- Removable ballast inside an underwater vehicle's dry hull. Three plates together must weigh about 0.6 kg, and come out one by one.
- They stack on the flat end of a ring, on two M5 studs, 37 either side of the middle and 65 below the hull's axis. The stack may be 25 mm long.
- The ring's bore is 140. A hull tube of 165 bore slides over the plates afterwards.
- Tray fittings reach down to 14 below the axis.
- The weight should lie low, to keep the vehicle upright.
- Leak water flows through the ring along its lowest line and must not be dammed.
- 36 a year.

Each plate has to weigh about 0.2 kg and lie low, so I fill the bottom of the tube with a segment. Its radius is 81, which leaves 1.5 for the sliding tube, and its top edge is 20 below the axis, 6 clear of the tray's fittings. That gives some 6,650 mm² of area. In 316 at 4 mm, 26.6 cm³ x 8 g = 0.21 kg. Three make 0.64 kg in a stack of 12 mm.

Aluminium would need nearly three times the length, too much for the studs. Lead would be shorter, but soft under the nuts.

The notch at the bottom has a radius of 16. The ring's lip stands 11 above the plate's edge, so a smaller notch would hide behind it; this one opens 5 mm above the lip. Laser cutting also makes the 6 mm stud holes.

The model, in FreeCAD:

```python
"""Ballast plate."""

import FreeCAD as App
import Part
from FreeCAD import Vector

RING_BORE_R = 70
LIMBER_R = 5
BALLAST_T = 4
BALLAST_R = 81
BALLAST_TOP = -20
BALLAST_STUD = (37, -65)
BALLAST_HOLES = [(side * BALLAST_STUD[0], BALLAST_STUD[1]) for side in (-1, 1)]
r = BALLAST_R
top = BALLAST_TOP
thickness = BALLAST_T
holes = BALLAST_HOLES

weight = Part.makeCylinder(r, thickness)
weight = weight.cut(Part.makeBox(3 * r, 3 * r, 3 * thickness, Vector(-1.5 * r, top, -thickness)))
corners = [e for e in weight.Edges
           if abs(e.CenterOfMass.z - thickness / 2) < 1e-3 and abs(e.CenterOfMass.y - top) < 1e-3]
weight = weight.makeFillet(4, corners)

cutters = [Part.makeCylinder(3, 3 * thickness, Vector(x, y, -thickness)) for x, y in holes]
cutters.append(Part.makeCylinder(r - RING_BORE_R + LIMBER_R, 3 * thickness, Vector(0, -r, -thickness)))
weight = weight.cut(cutters)

result = weight
Part.show(result)
```
